This is the fixed half of an ankle hinge, one on each side of the leg, 40 a year. Take the pivot axis and the leaf's ankle-side face as datum; nothing may stand inside that face, because the ankle bone is 5 mm away. A 6 mm pin with a 10 mm head, 1 mm thick, is pressed in from the ankle side. The moving leaf swings on it from 3.2 mm out, with a hub of 12 mm radius. The foot's metal strip lies 8.1 mm out. M4 screws come through it from outside at 19 and 28 mm from the pivot, on two lines at right angles, and reach in to 1.9 mm from the datum face. The pin brings 130 N in walking and up to 160 N in a squat. It gets sweaty.

The leaf has to pass under the moving one and still meet the strip beyond it. I mill it from 7075-T6 as a V: a 3 mm plate, 0.2 mm clear of the moving leaf, with a raised pad on each arm.

The pads are 5.1 mm high and bring the screw faces out to 8.1 mm. They also give each M4 screw 6.2 mm of thread, which the plate alone could not. They begin 15 mm from the pivot, so the 12 mm hub turns clear by 3 mm.

The arms are 9.5 mm wide. A counterbore of 10.5 × 1 mm sinks the pin's head flush and leaves 2 mm for the reamed press seat and its 0.3 mm lead-in. The V is the same on both sides of its middle line, so one part serves the inner and the outer ankle.

Bare 7075 pits in sweat, the more so against the stainless pin and screws. So before the pin goes in, I have the leaf anodised about 0.01 mm thick and sealed, M4 threads included, with only the 6 mm press seat masked. The film closes the threads by about 0.02 mm, and a standard screw still goes in. The seat stays bare, so the pin is pressed in with retaining compound along the seat and under its head, to keep the sweat out at both ends. What squeezes out round the pin is wiped off before the moving leaf goes on.

CAD program (FreeCAD, mm):

```python
"""Lower leaf: 7075-T6, anodised 0.01 thick and sealed, threads included; only the pin's press seat is masked."""

import FreeCAD as App
import Part
from FreeCAD import Vector
from math import cos, radians, sin, sqrt

LEAD_IN = 0.3
LEAF_T = 3
LOWER_Y = 43.5  # inner face of the lower leaf: 5 clear of each ankle bone
UPPER_Y = LOWER_Y + LEAF_T + 0.2
BUSH_BORE = 6
BUSH_FLANGE_T = 1
WASHER_T = 0.8
WASHER_Y = UPPER_Y + LEAF_T + BUSH_FLANGE_T + 0.1  # the bush's flange runs on a washer
EAR_Y = WASHER_Y + WASHER_T  # inner face of the foot's metal strip
SCREWS_AT = (19, 28)  # from the pivot, along each arm
LOWER_HUB_R = 7.5
ARM_W = 9.5
PAD_W = 8
LOWER_PAD_H = EAR_Y - LOWER_Y - LEAF_T
PIVOT_HEAD_T = 1
PIVOT_HEAD_SEAT_D = 10.5


def polar(radius, angle):
    return Vector(radius * cos(radians(angle)), radius * sin(radians(angle)), 0)


LOWER_HOLES = [polar(r, arm) for arm in (-45, 45) for r in SCREWS_AT]


def line(a, b):
    return Part.LineSegment(a, b).toShape()


def arc(a, b, c):
    return Part.Arc(a, b, c).toShape()


def lower_leaf_outline():
    fillet_r = 6
    half_w = ARM_W / 2
    end = SCREWS_AT[-1]
    # the hub's fillets touch the hub and the outer side of each arm
    root = sqrt((LOWER_HUB_R + fillet_r) ** 2 - (half_w + fillet_r) ** 2)
    arms, hub_ends, crotch_ends = [], [], []
    for angle, side in ((-45, -1), (45, 1)):
        along = polar(1, angle)
        out = polar(1, angle + 90 * side)
        crotch = along * (half_w + fillet_r) - out * half_w
        end_in = along * end - out * half_w
        end_out = along * end + out * half_w
        arm_root = along * root + out * half_w
        centre = along * root + out * (half_w + fillet_r)
        on_hub = centre * (LOWER_HUB_R / (LOWER_HUB_R + fillet_r))
        to_middle = (arm_root + on_hub) * 0.5 - centre
        middle = centre + to_middle * (fillet_r / to_middle.Length)
        arms.append([
            line(crotch, end_in),
            arc(end_in, along * (end + half_w), end_out),
            line(end_out, arm_root),
            arc(arm_root, middle, on_hub),
        ])
        hub_ends.append(on_hub)
        crotch_ends.append(crotch)
    hub_arc = arc(hub_ends[1], Vector(-LOWER_HUB_R, 0, 0), hub_ends[0])
    crotch_x = (half_w + fillet_r) * sqrt(2) - fillet_r
    crotch_arc = arc(crotch_ends[0], Vector(crotch_x, 0, 0), crotch_ends[1])
    lower_arm, upper_arm = arms
    return Part.Face(Part.Wire(upper_arm + [hub_arc] + lower_arm[::-1] + [crotch_arc]))


def screw_pads(holes, width):
    """A pad under each pair of screws."""
    pads = []
    for near, far in zip(holes[::2], holes[1::2]):
        span = far - near
        along = span * (width / 2 / span.Length)
        side = Vector(-along.y, along.x, 0)
        pads.append(Part.Face(Part.Wire([
            line(near - side, far - side),
            arc(far - side, far + along, far + side),
            line(far + side, near + side),
            arc(near + side, near - along, near - side),
        ])))
    return pads


outline, pads = lower_leaf_outline(), screw_pads(LOWER_HOLES, PAD_W)
leaf = outline.extrude(Vector(0, 0, LEAF_T))
for pad in pads:
    leaf = leaf.fuse(pad.extrude(Vector(0, 0, LEAF_T + LOWER_PAD_H)))
leaf = leaf.removeSplitter()

through = LEAF_T + LOWER_PAD_H + 2
for hole in LOWER_HOLES:
    leaf = leaf.cut(Part.makeCylinder(2, through, hole - Vector(0, 0, 1)))  # M4
leaf = leaf.cut(Part.makeCylinder(BUSH_BORE / 2, through, Vector(0, 0, -1)))
leaf = leaf.cut(Part.makeCylinder(PIVOT_HEAD_SEAT_D / 2, PIVOT_HEAD_T + 1, Vector(0, 0, -1)))

bore_rim = [
    e for e in leaf.Edges
    if isinstance(e.Curve, Part.Circle)
    and abs(e.Curve.Radius - BUSH_BORE / 2) < 0.01
    and abs(e.Curve.Center.z - PIVOT_HEAD_T) < 0.01
]
leaf = leaf.makeChamfer(LEAD_IN, bore_rim)

result = leaf
Part.show(result)
```
